A rear hub turns on two adjustable inner bearing races, one at each end, and both should be the same piece: 40,000 a year.

Everything is measured from the race's outer end. It screws on a 13/32 in x 26 tpi axle and is jammed there by a nut or washer. Eight 6.35 mm balls run on a 10.2 mm radius, centred 14.5 mm in, and push both inward on the radius and toward the outer end. A pressed-on dust cap has a collar of 20.92 mm bore, from 5 to 10 mm. The mechanic holds the left race with a 17 mm spanner while locking it. The right one lies 5.9 mm inside the cassette body, where only a 17 mm tube spanner reaches it to set it; a washer keyed on the axle's flats then keeps the locknut from dragging it round. At the inner end a light spring seat needs a flat face at 17 mm.

The bearings share 900 N of wheel load and about 1.6 kN of chain pull. Splashed water and grit do get near.

Ball contact decides the material: 16MnCr5, case hardened, with the track ground after hardening.

The track is a concave corner of 3.325 mm radius, 0.15 mm more than the ball's, close enough to spread the load without gripping the ball. It rises from 6.98 mm radius to the 10.5 mm body, so it takes both radial load and end thrust. At the thin inner end 1.8 mm remains over the thread's nominal diameter.

The first 5 mm is a 17 mm hexagon for the spanner. Beside it a ground 21 mm seat holds the dust cap's collar by 0.08 mm of interference, with a small lead-in to start it. The piece ends at 17 mm in a flat for the spring seat.

The 21 mm body is the widest part, and both ends step down from it with no undercut, so the blank can be cold formed and then tapped. Zinc protects the outside.

The part in OpenSCAD (millimetres):

```openscad
// Cone.

$fn = 96;
eps = 0.01;

AXLE_D = 10.32;
SMALL_BALL = 6.35;
SMALL_R = 10.2;
TRACK_PLAY = 0.05;
TRACK_OPEN = 0.15;
SMALL_GAP = SMALL_BALL / 2 + TRACK_PLAY;
SMALL_TRACK = SMALL_BALL / 2 + TRACK_OPEN;
HEX = 17;
CONE_HEX_L = 5;
CONE_R = 10.5;
CONE_BALL_Z = 14.5;
CONE_L = 17;

// What is cut from a round to leave a hexagon.
module outside_hexagon(flats, z0, z1) {
    translate([0, 0, z0])
        linear_extrude(z1 - z0)
            difference() {
                circle(r = flats);
                circle(d = 2 * flats / sqrt(3), $fn = 6);
            }
}

HEX_R = HEX / sqrt(3) + 0.1;
TRACK_X = SMALL_R - SMALL_GAP;
TRACK_Z = CONE_BALL_Z - SMALL_GAP;

difference() {
    rotate_extrude()
        polygon([
            [AXLE_D / 2, 0],
            [HEX / 2 - 0.2, 0],
            [HEX_R, 0.9],
            [HEX_R, CONE_HEX_L],
            [CONE_R - 0.3, CONE_HEX_L],
            [CONE_R, CONE_HEX_L + 0.5],
            [CONE_R, TRACK_Z],
            for (i = [0 : $fn / 4])
                let (a = 270 - i * 360 / $fn)
                [TRACK_X + SMALL_TRACK * (1 + cos(a)),
                 TRACK_Z + SMALL_TRACK * (1 + sin(a))],
            [TRACK_X, CONE_L],
            [AXLE_D / 2, CONE_L]
        ]);
    outside_hexagon(HEX, -eps, CONE_HEX_L);
}
```
